Along a robot's arms, a 30 mm cable conduit is held clear of the castings at five places. At each there is a flat pad of about 64 x 36 mm with two M6 threads, 30 mm apart along its length; the point midway between them is the datum. A bought holder must stand 36 mm above the pad, with its single M6 insert 44 mm to the side of the datum, square to the line of the threads. The holder is screwed from below, turns to suit the conduit's direction, and has the conduit's axis 26 mm above its foot. If the arm hits its end stop, the conduit pulls with up to 200 N in any direction. Dusty, indoors. We need 1,000 a year.

The holder stands above and beside its pad, which a Z bent from one strip does with two bends and no weld. Foot and top are 60 mm wide and take 6.6 mm holes for the M6 screws. The top reaches 23 mm past the holder's screw, and the space under it is open for a short key.

The worst pull acts 75 mm from the foot's screw line: 200 N x 75 mm = 15 N m. Between and beside the two holes 46.8 mm of width remain, so 3 mm sheet sees 214 MPa, just inside S235's 235. At 2.5 mm it would be about 308. The blanks are cut by laser, bent on the brake, tumbled, and zinc-plated against rust.

The part in CadQuery (millimetres):

```python
"""Conduit bracket. A Z of sheet; its origin lies between the two screws of its foot."""

import cadquery as cq

M6_CLEAR = 6.6
CLAMP_W, CLAMP_T, CLAMP_RISE, CLAMP_FOOT, CLAMP_TOP, CLAMP_HOLES = 60, 3, 36, 30, 52, 30
HOLDER_X = 44

t, a, top = CLAMP_T, CLAMP_FOOT / 2, CLAMP_RISE

# The bends have radius t inside and 2 * t outside
bracket = (
    cq.Workplane("XZ")
    .moveTo(-a, 0)
    .lineTo(a - t, 0)
    .tangentArcPoint((a + t, 2 * t), relative=False)
    .lineTo(a + t, top - 2 * t)
    .tangentArcPoint((a + 2 * t, top - t), relative=False)
    .lineTo(a + CLAMP_TOP, top - t)
    .lineTo(a + CLAMP_TOP, top)
    .lineTo(a + 2 * t, top)
    .tangentArcPoint((a, top - 2 * t), relative=False)
    .lineTo(a, 2 * t)
    .tangentArcPoint((a - t, t), relative=False)
    .lineTo(-a, t)
    .close()
    .extrude(CLAMP_W / 2, both=True)
)

holes = (
    cq.Workplane("XY")
    .pushPoints([(0, -CLAMP_HOLES / 2), (0, CLAMP_HOLES / 2), (HOLDER_X, 0)])
    .circle(M6_CLEAR / 2)
    .extrude(top)
)

result = bracket.cut(holes)
```
